A gripper's double-acting air cylinder has an oval bore, 72 x 48 mm, hard and polished. This is its piston. Datum: centre of the underside, z up.
- Stroke 13 mm, up to 8 bar on either side: 2.37 kN down.
- Rod: 14 mm, entering from below, its end at z 6, chamfered to 12.8 mm; M6 screw from above on a bonded seal 11 mm across.
- At the bottom it stops on the bore's floor, where a boss 22 mm across and 3 mm high surrounds the rod. Air enters at the floor's edge and must reach the whole face.
- At the top it stops on the cover's rim. Room for its height: 9.7 mm.
- Sealing: ring of 2.62 mm cord; guide tape 3.2 x 1.5 mm. Metal mustn't touch the bore.
- Two magnets, 5 x 3 mm, face switches in the wall at x ±13, y -27.5.
- Quantity: 400 a year.

The outline is an oval of 71.6 x 47.6 mm, which leaves 0.2 mm all round; only the guide tape and the seal touch the bore. The tape's groove lies near the underside and the seal's groove above it. The seal is an X-ring, since an O-ring can roll on the straight sides, and its gland of 2.3 mm squeezes it by 12%.

A recess 23 mm wide and 3.5 mm deep swallows the floor's boss, so the boss costs no height and the piston is only 9.7 mm thick. Around the recess a ring stands 0.5 mm proud. It meets the floor first and leaves a gap through which air spreads.

The rod's end bears on 97 mm²; the air's 2.37 kN adds about 25 MPa there to the screw's preload. Aluminium 7075-T6 takes that with ease and keeps the moving mass low. Oval, grooves and rod seat are milled in one set-up, which keeps them true to each other, and then anodised. The magnets sit in blind holes at y -18, opening downward.

The model, in build123d:

```python
"""Piston. The raised ring underneath meets the bore's floor, so that the air reaches the rest of that face."""

from build123d import *

LEAD = 0.3  # lead-in chamfer of seats and spigots
ROD_D = 14
BAND_W = 3.2
BAND_T = 1.5
BAND_GROOVE_W, BAND_GLAND = BAND_W + 0.1, BAND_T + 0.06
BORE_L, BORE_W = 72, 48  # oval, polished to Ra 0.2 after hard anodising
PISTON_T, PISTON_BOSS, PISTON_BOSS_D, PISTON_PLAY, PISTON_LAND = 9.7, 0.5, 32, 0.4, 1
PISTON_RECESS_D, PISTON_RECESS, ROD_SEAT, PISTON_HOLE = 23, 3.5, 2.5, 6.4
PISTON_GROOVE_W = 3
PISTON_GLAND = 2.3
BAND_Z, RING_Z = PISTON_BOSS + PISTON_LAND + BAND_GROOVE_W / 2, PISTON_T - PISTON_LAND - PISTON_GROOVE_W / 2  # on the piston; the band enters the bore first
MAGNET_D, MAGNET_H, MAGNET_Y, MAGNET_GLUE = 5, 3, -18, 0.1  # in the piston's underside
GROOVE_X = 13
DOWN = (0, 0, -1)
ON = (Align.CENTER, Align.CENTER, Align.MIN)
UNDER = (Align.CENTER, Align.CENTER, Align.MAX)


def pair(x, y, z):
    return [(-x, y, z), (x, y, z)]


def hole(mouths, out, d, depth, lead=0.0, point=False):
    """Holes in a face that looks along out, with a chamfer at the mouth or a drill's point at the end."""
    with Locations(*[Plane(mouth, z_dir=out) for mouth in mouths]):
        Cylinder(d / 2, depth, align=UNDER, mode=Mode.SUBTRACT)
        if lead:
            Cone(d / 2, d / 2 + lead, lead, align=UNDER, mode=Mode.SUBTRACT)
        if point:
            with Locations((0, 0, -depth)):
                Cone(0, d / 2, 0.3 * d, align=UNDER, mode=Mode.SUBTRACT)


def oval_groove(z, width, gland):
    """A groove round a piston or spigot, its floor so far from the bore's wall."""
    with BuildSketch(Plane.XY.offset(z), mode=Mode.PRIVATE) as ring:
        SlotOverall(BORE_L + 2, BORE_W + 2)
        SlotOverall(BORE_L - 2 * gland, BORE_W - 2 * gland, mode=Mode.SUBTRACT)
    extrude(ring.sketch, width / 2, both=True, mode=Mode.SUBTRACT)


with BuildPart() as piston:
    with BuildSketch(Plane.XY.offset(PISTON_BOSS)):
        SlotOverall(BORE_L - PISTON_PLAY, BORE_W - PISTON_PLAY)
    extrude(amount=PISTON_T - PISTON_BOSS)
    chamfer(piston.faces().filter_by(Plane.XY).edges(), LEAD)
    oval_groove(BAND_Z, BAND_GROOVE_W, BAND_GLAND)
    oval_groove(RING_Z, PISTON_GROOVE_W, PISTON_GLAND)
    Cylinder(PISTON_BOSS_D / 2, PISTON_BOSS, align=ON)
    hole([(0, 0, 0)], DOWN, PISTON_RECESS_D, PISTON_RECESS)
    hole([(0, 0, PISTON_RECESS)], DOWN, ROD_D, ROD_SEAT, LEAD)
    hole([(0, 0, 0)], DOWN, PISTON_HOLE, PISTON_T)
    hole(pair(GROOVE_X, MAGNET_Y, PISTON_BOSS), DOWN, MAGNET_D + MAGNET_GLUE, MAGNET_H)

result = piston.part
```
